Behind the rear half of a quadcopter's left side panel, one part has to close two narrow light windows flush and hold the LED strip that lights them green. With the origin level with the front window's forward end and the rear window's lowest corner, and millimetres aft and up, the front window has corners (0, 5.2), (6, 5.2), (5, 7), (0, 7) and the rear one (7.5, 3.4), (12.5, 0), (14, 1.2), (9, 4.8), through a flat 1.4 mm wall. The strip, 15 × 5 × 0.8 mm, is centred at (7, 3.5), and a battery strap passes through the wall from 10.6 mm up. It sees dust, vibration and no other load; the yearly need is 10,000.

Both windows lie within the length of one strip, so a single lens serves them and is located by two shapes at once, which keeps it from turning while the glue sets.

It is injection moulded in green polycarbonate, which passes the light and stands knocks. The base is a plate of 16 × 9 × 1 mm. It reaches at least 1 mm past the windows on every side, as a bonding edge that also keeps dust out, and its top stays 2.6 mm below the strap's opening.

Two raised dashes fill the windows with 0.15 mm of play all round. They are 1.4 mm high, as thick as the wall, so the panel is smooth outside and grass finds no edge.

The strip sits directly behind, bonded to two pads of 1.2 × 3 mm at its ends. They hold it 1.1 mm off the plate, which leaves room for the LEDs and lets their light spread before it enters.

The part in CadQuery (millimetres):

```python
"""Dash lens left, where it stands in the craft: x points out through the wall, y aft and z up.
The brief's origin is at y = 31, z = 21, and the wall's inner face at x = 15.9."""

import cadquery as cq

PANEL_WALL = 1.4
DASHES = [[(31, 26.2), (37, 26.2), (36, 28), (31, 28)], [(38.5, 24.4), (43.5, 21), (45, 22.2), (40, 25.8)]]
LENS_T, LENS_PLAY, LENS_STAND = 1, 0.15, 1.1
STRIP_L = 15
DASH_STRIP = (38, 24.5)

FLANK_IN = 17.3 - PANEL_WALL


def side(x):
    return cq.Workplane("YZ", origin=(x, 0, 0))


def strip_pads(y, z, x):
    """The two pads on the back of a lens that its light strip is bonded to."""
    return (
        side(x)
        .pushPoints([(y + end * (STRIP_L - 1.2) / 2, z) for end in (-1, 1)])
        .rect(1.2, 3)
        .extrude(-LENS_STAND)
    )


def make_dash_lens_left():
    lens = (
        side(FLANK_IN)
        .center(*DASH_STRIP)
        .rect(STRIP_L + 1, 9)
        .extrude(-LENS_T)
        .edges("|X")
        .fillet(1)
    )
    for dash in DASHES:
        lens = lens.union(side(FLANK_IN).polyline(dash).close().offset2D(-LENS_PLAY).extrude(PANEL_WALL))
    return lens.union(strip_pads(*DASH_STRIP, FLANK_IN - LENS_T))


result = make_dash_lens_left()
```
